- Function: the main cutter of a personal blender. It reaches up into the cup, chops ice and fruit, and draws the food down.
- Drive: a shaft of 8 mm diameter with two flats 5.5 mm apart, at 20,000 rpm, anticlockwise seen from the motor side.
- Datum: the face of a two-winged blade that this one lies against, z = 0, z toward the cup.
- A washer of 14 mm diameter holds it from the cup side, so the hub must be flat there.
- Reach: tips at least 8 mm into the cup, and 14 mm at most.
- Cutting circle: 55 mm or more.
- Jam: 1 N m, possibly all on one wing.
- Balance matters, as the finished rotor isn't balanced.
- Wet, acid, food contact; hand-washed.
- Quantity: 100,000 a year.

Four equal wings balance each other and cut four times a turn. All bend 22° into the cup, which puts their tips 9.3 mm from the datum on a circle of about 63 mm.

The material is stainless 420, 1.5 mm thick, stamped in a progressive die and hardened to about 50 HRC. The inside bend radius is 2.5 mm, over one and a half thicknesses, so the wings don't crack. The bends start 11 mm from the axis, which leaves the hub flat under the washer.

A jam on one wing is 32 N at its tip. At the 13 mm wide root that is 32 × 20/(1.5 × 13²/6) = 15 MPa. The spin bends the root more: a wing of about 2.3 g, centred 21 mm from the axis, pulls with 0.0023 × 0.021 × 2094² = 212 N, about 4 mm off the hub's plane, which makes 212 × 4/(13 × 1.5²/6) = 174 MPa. Steel of 50 HRC yields only above 1,000 MPa, so blows from ice matter more than the steady load. For them the leading edges keep a land of 0.3 mm under a 25° bevel, and the corners between the wings are filled.

The hole has 0.1 mm of play on the shaft's flats, to hold the blade nearly central.

The part in FreeCAD (millimetres):

```python
"""Cross blade. z = 0 is the face under the washer, and z points away from the cup; the brief's datum is at z = 1.5."""

from math import atan2, cos, degrees, radians, sin
import FreeCAD as App
import Part
from FreeCAD import Vector

SEAL_STEP = 1.2
STEP_RELIEF = 0.3
PLATE_T = 0.5
HUB_TOP = 26
BEARING_W = 6
SEAL_W = 4
SPACER_T = 0.5
KEY_D, KEY_AF, KEY_PLAY = 8, 5.5, 0.1  # double-D seat of the blades
COLLAR_T = 1.2
RINSE_GAP = 1.5
TIP_REACH = 6  # how far the tips stand out of the mouth of the base that carries the blade
BLADE_T, WING_AT, WING_W, TIP_W, HUB_CORNER = 1.5, 11, 13, 9, 2.5
TIP_ROUND, HEEL_ROUND = 1, 5
EDGE_ANGLE, EDGE_LAND, EDGE_FROM, EDGE_RUN_OUT = 25, 0.3, 5.5, 35  # the land keeps the edge from chipping on ice
WINGS, WING_BEND, WING_BEND_R = 4, 22, 2.5
BEARING_TOP = HUB_TOP - PLATE_T
BEARING_SEAT = BEARING_TOP - 2 * BEARING_W - SPACER_T
SEAL_SEAT = BEARING_SEAT - STEP_RELIEF - SEAL_STEP
NOSE = SEAL_SEAT - SEAL_W
SHOULDER = NOSE - RINSE_GAP - COLLAR_T
FLAT_Z = SHOULDER - BLADE_T
CROSS_Z = FLAT_Z - BLADE_T
BEND_DROP = WING_BEND_R * (1 - cos(radians(WING_BEND)))
CROSS_WING = (CROSS_Z + TIP_REACH - BEND_DROP) / sin(radians(WING_BEND))
X_AXIS, Z_AXIS = Vector(1, 0, 0), Vector(0, 0, 1)


def prism(corners):
    points = [Vector(x, y, 0) for x, y in corners]
    return Part.Face(Part.makePolygon(points + points[:1])).extrude(Vector(0, 0, BLADE_T))


def double_d(play=0):
    across = KEY_AF + play
    flats = Part.makeBox(2 * KEY_D, across, BLADE_T, Vector(-KEY_D, -across / 2, 0))
    return Part.makeCylinder((KEY_D + play) / 2, BLADE_T).common(flats)


def wing_corners(length):
    """Anticlockwise from the trailing root; the cutting edge is on the +y side."""
    return [(0, -WING_W / 2), (length, -TIP_W / 2), (length, TIP_W / 2), (0, WING_W / 2)]


def cutting_edge(length):
    """From past the tip back to where the bevel runs out, and on off the wing."""
    taper = (WING_W - TIP_W) / 2
    root = Vector(EDGE_FROM, WING_W / 2 - taper * EDGE_FROM / length, EDGE_LAND)
    heading = degrees(atan2(taper, -length))
    sides = []
    for turn in (0, -EDGE_RUN_OUT):
        side = Part.makeBox(4 * length, 4 * length, 2 * length, Vector(-2 * length, -2 * length, 0))
        tilt = App.Rotation(Z_AXIS, heading + turn) * App.Rotation(X_AXIS, EDGE_ANGLE)
        side.Placement = App.Placement(root, tilt)
        sides.append(side)
    along, run_out = sides
    return along.common(run_out)


def wing(length):
    shape = prism(wing_corners(length))
    for y, radius in ((-TIP_W / 2, HEEL_ROUND), (TIP_W / 2, TIP_ROUND)):
        corner = [
            e for e in shape.Edges
            if all(abs(v.X - length) < 1e-5 and abs(v.Y - y) < 1e-5 for v in e.Vertexes)
        ]
        shape = shape.makeFillet(radius, corner)
    return shape.cut(cutting_edge(length))


def bend_axis(bend):
    """A positive bend turns a wing toward the cup, a negative one away from it."""
    if bend > 0:
        return Vector(WING_AT, 0, -WING_BEND_R), Vector(0, 1, 0)
    return Vector(WING_AT, 0, BLADE_T + WING_BEND_R), Vector(0, -1, 0)


def bent_wing(length, bend):
    start, axis = bend_axis(bend)
    section = Part.Face(Part.makePolygon([
        Vector(WING_AT, -WING_W / 2, 0),
        Vector(WING_AT, WING_W / 2, 0),
        Vector(WING_AT, WING_W / 2, BLADE_T),
        Vector(WING_AT, -WING_W / 2, BLADE_T),
        Vector(WING_AT, -WING_W / 2, 0),
    ]))
    flat = wing(length).translated(Vector(WING_AT, 0, 0))
    return section.revolve(start, axis, abs(bend)).fuse(flat.rotated(start, axis, abs(bend)))


half = WING_W / 2
corners = []
quarter = [(WING_AT, -half), (WING_AT, half), (half + HUB_CORNER, half), (half, half + HUB_CORNER)]
for i in range(WINGS):
    corners += quarter
    quarter = [(-y, x) for x, y in quarter]
blade = prism(corners).cut(double_d(KEY_PLAY))

arm = bent_wing(CROSS_WING, WING_BEND)
arms = [arm.rotated(Vector(0, 0, 0), Z_AXIS, i * 360 / WINGS) for i in range(WINGS)]

result = blade.multiFuse(arms).removeSplitter()
Part.show(result)
```
